On the side away from its reducer, a robot's upper arm is carried by a ball bearing. This part links the arm to that bearing, and the shoulder motor and leads pass through it. Measure along the shoulder axis from the arm's middle plane.

The arm has a 148 mm seat from 44 to 51.5, with room for M5 threads outside a 114 mm opening. The bearing, 6824 (120 x 150 x 16), lies from 77 to 93; its inner ring must be held endways by a 120 x 4 circlip to DIN 471, with a 1 mm shim. The motor is 104 mm across its corners and goes in last. Leads turn up into the arm above the motor, in a band 46 mm wide, between 44 and 73.

Side load at the bearing reaches 5.1 kN. Quantity: 300 a year.

The motor fixes the bore: 112 mm lets its 104 mm corners pass with 4 mm to spare. The bearing fixes the journal at 120 mm, so the wall there is 4 mm, and 2 mm under the circlip's groove. That end carries almost no bending.

The sleeve behind the journal is 125 mm across, which also gives the inner ring its shoulder. A 46 mm window is milled through sleeve and flange for the leads. With the window cut out, the modulus is about 46,000 mm³. The load acts 33.5 mm from the flange, so 5,100 × 33.5 / 46,000 = 3.7 MPa. Aluminium 6061 is ample.

I turn it from tube, which saves boring out the middle. Six M5 screws on a 135 circle hold the 7.5 mm flange, and two of them stand clear on either side of the window.

The part in FreeCAD (millimetres):

```python
"""Shoulder trunnion. z runs along the shoulder axis from the arm's middle plane, and -y points up the arm."""

import math
import FreeCAD as App
import Part
from FreeCAD import Vector

LEAD = 0.5  # lead-in chamfers
PLAY = 0.04
CLEARANCE = {2.5: 2.9, 3: 3.4, 4: 4.5, 5: 5.5, 6: 6.6, 8: 9, 10: 11}
SNAP_RINGS = {120: (4, 116, 4.15, 6, 11, 13.1), 70: (2.5, 67, 2.65, 4.5, 6.6, 8.1), 50: (2, 47, 2.15, 4.5, 5.1, 6.9)}  # DIN 471: thickness, groove, its width, edge, back, lugs
SHIM = 1  # keeps a snap ring off its bearing's seal
ROOT_Y = 51.5
LIFT_BEARING, LIFT_BEARING_Y = (120, 150, 16), 77  # 6824
LIFT_TRUNNION_D, LIFT_TRUNNION_BORE, LIFT_TRUNNION_PCD, LIFT_TRUNNION_Y, LIFT_SLOT = 148, 112, 135, 44, 46


def polar(r, angle, x=0, y=0):
    return x + r * math.cos(math.radians(angle)), y + r * math.sin(math.radians(angle))


def bolt_circle(pcd, count, first=0):
    return [polar(pcd / 2, first + 360 * k / count) for k in range(count)]


def chamfered(profile):
    """A turned profile of (r, z), with a chamfer at each corner that has a third number."""
    points = []
    for before, (r, z, *size), after in zip(profile[-1:] + profile[:-1], profile, profile[1:] + profile[:1]):
        for other in (before, after) if size else ():
            share = size[0] / math.hypot(other[0] - r, other[1] - z)
            points.append((r + (other[0] - r) * share, z + (other[1] - z) * share))
        if not size:
            points.append((r, z))
    return points


def lathe(profile):
    """Revolves (r, z) about z; third numbers are chamfers."""
    points = [Vector(r, 0, z) for r, z in chamfered(profile)]
    face = Part.Face(Part.makePolygon(points + points[:1]))
    return face.revolve(Vector(0, 0, 0), Vector(0, 0, 1), 360)


def cleared(places, m, depth):
    """Clearance holes."""
    return [Part.makeCylinder(CLEARANCE[m] / 2, depth, place, Vector(0, 0, -1)) for place in places]


LIFT_TRUNNION_SCREWS = [Vector(x, y, ROOT_Y) for x, y in bolt_circle(LIFT_TRUNNION_PCD, 6)]


def fit(d, play=PLAY):
    """The radius of a pilot that slips into a seat of diameter d."""
    return (d - play) / 2


def journal_end(journal, z, way):
    """Profile points from a bearing's face at z on, that way: past the shim and the snap ring's groove to the end of its edge."""
    r, (_, groove, wide, edge, *_) = journal / 2, SNAP_RINGS[journal]
    near, far = z + way * SHIM, z + way * (SHIM + wide)
    return [(r, near), (groove / 2, near), (groove / 2, far), (r, far), (r, far + way * edge, 1)]


LIFT_END = journal_end(LIFT_BEARING[0], LIFT_BEARING_Y + LIFT_BEARING[2], 1)
SHOULDER_TRUNNION = [(LIFT_TRUNNION_BORE / 2, LIFT_TRUNNION_Y, LEAD), (fit(LIFT_TRUNNION_D), LIFT_TRUNNION_Y, LEAD), (fit(LIFT_TRUNNION_D), ROOT_Y, LEAD), (LIFT_BEARING[0] / 2 + 2.5, ROOT_Y),
                     (LIFT_BEARING[0] / 2 + 2.5, LIFT_BEARING_Y), (LIFT_BEARING[0] / 2, LIFT_BEARING_Y), *LIFT_END, (LIFT_TRUNNION_BORE / 2, LIFT_END[-1][1], 1.5)]

trunnion = lathe(SHOULDER_TRUNNION)
trunnion = trunnion.cut(cleared(LIFT_TRUNNION_SCREWS, 5, 8))
window = Part.makeBox(LIFT_SLOT, 50, LIFT_BEARING_Y - 4 - LIFT_TRUNNION_Y, Vector(-LIFT_SLOT / 2, -85, LIFT_TRUNNION_Y))  # window for the harness
trunnion = trunnion.cut(window)

result = trunnion
Part.show(result)
```
